- Upper support for the two folding blades of a drone's propeller. The hub below holds the bolts' other ends.
- Datum: the rotor axis.
- It lies on the hub's middle block, 30 x 48 mm, with two M5 screws at (0, ±17).
- The blades pivot on M6 bolts at (±38, 0), inside 12 mm sleeves that end level with the block.
- A disc spring, 25 mm across, presses up round each sleeve with 300 N and needs a full seat.
- Each blade pulls outward with 2.9 kN at 3,200 rpm, shared between hub and strap.
- Blades are changed in the field from above.
- 3,000 a year; spray and rinsing.

Held at one end only, a blade bolt would bend. The strap holds the other end and takes about half the pull, 1.45 kN.

Its ends are 26 mm wide, to cover the 25 mm spring. Beside the 6.2 mm bolt hole, 19.8 mm of width by 4 mm of thickness remain: 1,450 / 79 = 18 MPa. The two blades pull against each other along the strap, so little reaches the M5 screws.

The middle widens to 30 x 48 mm, like the block under it, to take the screws at ±17 mm. Radii of about 5 mm join it to the arms.

All of this is a flat outline with four holes, so it is laser-cut from 4 mm 6061-T6, tumbled to break the edges and anodised. With two M5 and two M6 screws out, it lifts off and frees both blades.

CAD program (CadQuery, mm):

```python
"""Hub strap."""

import cadquery as cq

PIVOT_X = 38
HUB_EYE_R = 13
HUB_PILLAR = (30, 48)
HUB_SCREW_Y = 17
STRAP_T = 4
CLEAR = {3: 3.4, 4: 4.5, 5: 5.5, 6: 6.6}

pillar = (
    cq.Workplane("XY")
    .rect(*HUB_PILLAR)
    .extrude(STRAP_T)
    .edges("|Z")
    .fillet(5)
)

eyes = (
    cq.Workplane("XY")
    .rect(2 * (PIVOT_X + HUB_EYE_R), 2 * HUB_EYE_R)
    .extrude(STRAP_T)
    .edges("|Z")
    .fillet(HUB_EYE_R - 0.5)
)

# the inner corners where the arms meet the pillar
inner = cq.selectors.BoxSelector(
    (-HUB_PILLAR[0] / 2 - 1, -HUB_EYE_R - 1, 0),
    (HUB_PILLAR[0] / 2 + 1, HUB_EYE_R + 1, STRAP_T),
)

strap = pillar.union(eyes).edges("|Z").edges(inner).fillet(5.5)

strap = (
    strap.faces(">Z")
    .workplane(origin=(0, 0, 0))
    .pushPoints([(0, -HUB_SCREW_Y), (0, HUB_SCREW_Y)])
    .hole(CLEAR[5])
    .faces(">Z")
    .workplane(origin=(0, 0, 0))
    .pushPoints([(-PIVOT_X, 0), (PIVOT_X, 0)])
    .hole(6.2)
)

result = strap
```
